Two of these, face to face, close the magnetic path of a small pulse transformer. Measure from the mating plane, on the coil axis.

Requirements:
- The coil former's bore is 2.05 wide × 4.2 high. The former extends 2.95 mm from the plane, and its flanges are 6 mm wide.
- A rail supports the underside 2 mm below the axis, and ends 4.5 mm from the plane.
- The coils build out to 2.7 mm either side of the axis, and need 0.4 mm of air there.
- A 40-turn coil sees 4 V for 20 µs, every 400 µs. The peak must stay below 0.35 T.
- Remanence between pulses must stay small, about 0.03 T.
- Other parts limit the width to 9.5 mm, including a thin tape wound round the pair.
- 40,000 a year.

Short pulses at 2.5 kHz call for MnZn ferrite, pressed and sintered. An E of one constant section, 4 mm high, presses cleanly in one direction.

The centre leg is 1.85 × 4 = 7.4 mm², so the swing is 4 × 20 µs / (40 × 7.4 mm²) = 0.27 T. With remanence the peak is 0.30 T. The outer legs, 1.1 mm each, and the 1.05 mm back are wider than half the centre leg, so they run cooler in flux.

The leg has 0.1 mm play all round in the bore, enough for about 1% scatter in firing. Windows 3.05 deep leave 0.1 at the former's end. They reach 3.2 mm from the axis, 0.2 clear of the flanges and 0.5 of the coil.

The three leg ends are ground level together, so that a thin, even glue line is the only gap and sets the remanence. Outer back corners have 0.3 mm radii, so that tape round the pair isn't cut.

CAD program (CadQuery, mm):

```python
"""Core half."""

import cadquery as cq

CORE_W, CORE_L, CORE_H, CORE_R = 8.6, 4.1, 4, 0.3
WINDOW_W, WINDOW_L, WINDOW_R = 6.4, 3.05, 0.2
LEG_W = 1.85
grinding_stock = 0

windows = (
    cq.Workplane("XY")
    .rarray((WINDOW_W + LEG_W) / 2, 1, 2, 1)
    .box((WINDOW_W - LEG_W) / 2, 2 * WINDOW_L, CORE_H)
    .edges("|Z")
    .fillet(WINDOW_R)
)

core = (
    cq.Workplane("XY", origin=(0, -grinding_stock, 0))
    .box(CORE_W, CORE_L + grinding_stock, CORE_H, centered=(True, False, True))
    .edges("|Z and >Y")
    .fillet(CORE_R)
    .cut(windows)
)

result = core
```
